A compression spring pushes a lever towards a fixed plate. This part runs through the spring from the plate and holds its far end. Distances in mm from the plate's face, along the spring.

- The spring sits on the lever's seat at 32 and must be held at 142 long. Its inside diameter is 42.
- The seat has a slot 19 wide round this part, and tilts 9.8 degrees in use.
- At the far end a cap reaches 8 into the spring and stops against an M10 coupling nut, 30 long and 17 across flats, which is welded to this part.
- The cap's M10 bolt runs 37 past the nut.
- Pull: 2,700 N at rest, 3,460 N with the lever tripped.
- The plate has an 8 mm drain hole on the axis.
- 300 a year, outdoors.

The bolt needs a hollow to run into, so this is a piece of round tube, sawn square at both ends and welded to plate and nut.

Its length sets the spring's preload. The spring ends at 32 + 142 = 174; less 8 for the cap and 30 for the nut, that leaves 136. The fitter just tightens the bolt until the cap stops, and measures nothing.

I choose S235 tube, 16 outside with a 2 mm wall. The 12 mm bore clears the M10 bolt by 1 all round. The outside leaves 1.5 on each side in the seat's slot. The wall's section is 88 mm2, so 3,460 N gives 39 MPa. Water that gets in can leave through the plate's drain hole.

The part in CadQuery (millimetres):

```python
"""Spring post."""

import cadquery as cq

LONG_NUT_L = 30
LEVER_Y = -224
LEVER_W = 26
SPRING_FITTED = 142
POST_D = 16
POST_WALL = 2
SPRING_PILOT_L = 8
EAR_T = 6

ANCHOR_Y, SEAT_Y = LEVER_Y - LEVER_W / 2, LEVER_Y + LEVER_W / 2
SPRING_END_Y = SEAT_Y + EAR_T + SPRING_FITTED
POST_END_Y = SPRING_END_Y - SPRING_PILOT_L - LONG_NUT_L

result = (
    cq.Workplane("YZ")
    .circle(POST_D / 2)
    .circle(POST_D / 2 - POST_WALL)
    .extrude(POST_END_Y - ANCHOR_Y)
)
```
